Please design the keys for a 1:12 showcase piano. They never move, but buyers will count them: 88, starting on A.

The keys lie on a flat bed in a recess 98 mm wide between two cheeks and 14.7 mm from front to back. Measure x from the recess's front wall and z from the bed. The front wall is 1.5 mm high. The foot of the upright fallboard stands on the keyboard from x = 9.7 to 12.2, across the whole width, and needs a flat seat at z = 3. The bed supports only a border of the underside, 2.5 mm wide or a little less; the middle is open.

The load is a light touch of 2 N from above, indoors. Quantity: 60 a year.

Eighty-eight loose keys would be hopeless handwork, so the keyboard is one resin strip, 97.2 x 14.3 mm and 3 mm thick to the top of the naturals. It is printed keys upward, with supports on the hidden underside.

The 52 naturals have a pitch of 1.65 mm and fill 85.8 mm; a plain block closes each end. Grooves 0.3 mm wide and deep separate them, which is about as fine as will survive the print and the paint.

The 36 sharps stand 1 mm high and 0.9 mm wide, with sloping noses, and leave out the gaps after each B and E. Grooves and sharps stop 0.2 mm before the fallboard, which so gets its flat seat.

The part in CadQuery (millimetres):

```python
"""Keyboard. The solid's x = 0 is the strip's front edge, 0.2 mm behind the recess's front wall; z = 0 is the bed.

The constants ending in _X count from 3.8 mm in front of that wall, and BED_H and KEY_TOP from 9 mm below the bed.
"""

import cadquery as cq

GAP = 0.2
PLAY = 0.4
HALF_W = 54
SEAM_X = 20.5
CHEEK = 5
BED_H = 9
CROSS_T = 2
NATURALS, KEY_PITCH, KEY_X, KEY_TOP = 52, 1.65, 4, 12
GROOVE_W, GROOVE_H = 0.3, 0.3  # between the naturals
SHARP_X, SHARP_W, SHARP_H, SHARP_NOSE = 6.6, 0.9, 1, 0.5
BOARD_X = 13.5
BED_HALF = HALF_W - CHEEK
CROSS_X = SEAM_X - CROSS_T

top = KEY_TOP - BED_H
gaps = [(NATURALS / 2 - k) * KEY_PITCH for k in range(NATURALS + 1)]
# the lowest key is an A, and no sharp follows a B or an E
sharps = [y for k, y in enumerate(gaps[1:-1]) if "ABCDEFG"[k % 7] not in "BE"]

grooves = (
    cq.Workplane("XY", origin=(0, 0, top - GROOVE_H))
    .pushPoints([(0, y) for y in gaps])
    .rect(BOARD_X - GAP - KEY_X, GROOVE_W, centered=(False, True))
    .extrude(GROOVE_H)
)
sharp_keys = (
    cq.Workplane("XY", origin=(0, 0, top - GROOVE_H))
    .pushPoints([(SHARP_X - KEY_X, y) for y in sharps])
    .rect(BOARD_X - GAP - SHARP_X, SHARP_W, centered=(False, True))
    .extrude(SHARP_H + GROOVE_H)
)
keys = (
    cq.Workplane("XY")
    .box(CROSS_X - GAP - KEY_X, 2 * (BED_HALF - PLAY), top, centered=(False, True, False))
    .cut(grooves)
    .union(sharp_keys)
    .faces(">Z")
    .edges("<X")
    .chamfer(SHARP_NOSE)
)

result = keys
```
